A robot's elbow is stopped at each end of its travel by a fixed steel tooth, which meets the ends of a curved groove in the moving hub. A cushion is needed on each side of the tooth. All positions are from the joint's axis.

- The tooth is 10 mm wide, centred on the 0° line, with flat flanks.
- The groove has a centre radius of 43 mm. It is 14 mm wide and 18 mm deep, with ends rounded to 7 mm.
- Contact must begin about 1° past the software limit, when the centre of the groove's end rounding stands 27° from the tooth's middle.
- Peak drive torque on the stop is 130 N·m. Faster hits happen. One at full speed also bends the tooth, which is left soft for this, and tooth and cushions are then replaced.
- Tooth and cushions come out together through a 14 mm wide curved window, rounded at ±27°. The tooth's steel body fills this window, flush with the inside of the cheek.
- The fixed cheek is 2 mm above the groove.
- Two per robot, 800 a year.

The stop force is 130 / 0.043 = 3.0 kN. A cushion 12.5 mm wide and 18 mm deep takes it at 13 MPa, which needs a hard rubber: polyurethane of 95 Shore A.

Rubber keeps its volume, so it must have somewhere to go. The flanks stand 0.75 mm off each wall of the 14 mm groove. The 2 mm under the cheek leave it room in depth too. After about 20% of shortening the cushion fills both and stiffens sharply. It does not catch a hit at full speed: packed into the groove, it passes the rest on to the tooth, which bends.

The cushion follows the 43 mm arc from the tooth's flank, 5 mm off the middle, to a nose centred at 27°. The nose has a 6.9 mm radius, to bed into the groove's 7 mm end over its whole face and not on a line. The inner end is flat, for bonding to the tooth. Made this way the cushion also passes the window with the tooth.

The outline is plain and the same through the depth, so it is milled from sheet without a mould.

The part in FreeCAD (millimetres):

```python
"""J3 stop buffer."""

import FreeCAD as App
import Part
from FreeCAD import Vector
import math

# J3 stop
radius, depth, tooth, reach = 43, 18, 10, 27
stop_width = 14
DOG_PLAY = 0.2
BULGE = 1.5

width = stop_width - BULGE
inner = radius - width / 2
outer = radius + width / 2
end_radius = (stop_width - DOG_PLAY) / 2
end_angle = math.radians(reach)


def polar(r, angle):
    return Vector(r * math.cos(angle), r * math.sin(angle), 0)


def side_angles(r):
    """Angles where a side arc meets the tooth face and the rounded end."""
    start = math.asin(tooth / 2 / r)
    end = end_angle + math.acos((r**2 + radius**2 - end_radius**2) / (2 * r * radius))
    return start, end


def arc(r, start, end):
    return Part.Arc(polar(r, start), polar(r, (start + end) / 2), polar(r, end)).toShape()


inner_start, inner_end = side_angles(inner)
outer_start, outer_end = side_angles(outer)
tip = polar(radius, end_angle) + polar(end_radius, end_angle + math.pi / 2)

profile = Part.Wire([
    Part.LineSegment(polar(inner, inner_start), polar(outer, outer_start)).toShape(),
    arc(outer, outer_start, outer_end),
    Part.Arc(polar(outer, outer_end), tip, polar(inner, inner_end)).toShape(),
    arc(inner, inner_end, inner_start),
])
buffer = Part.Face(profile).extrude(Vector(0, 0, depth))

result = buffer
Part.show(result)
```
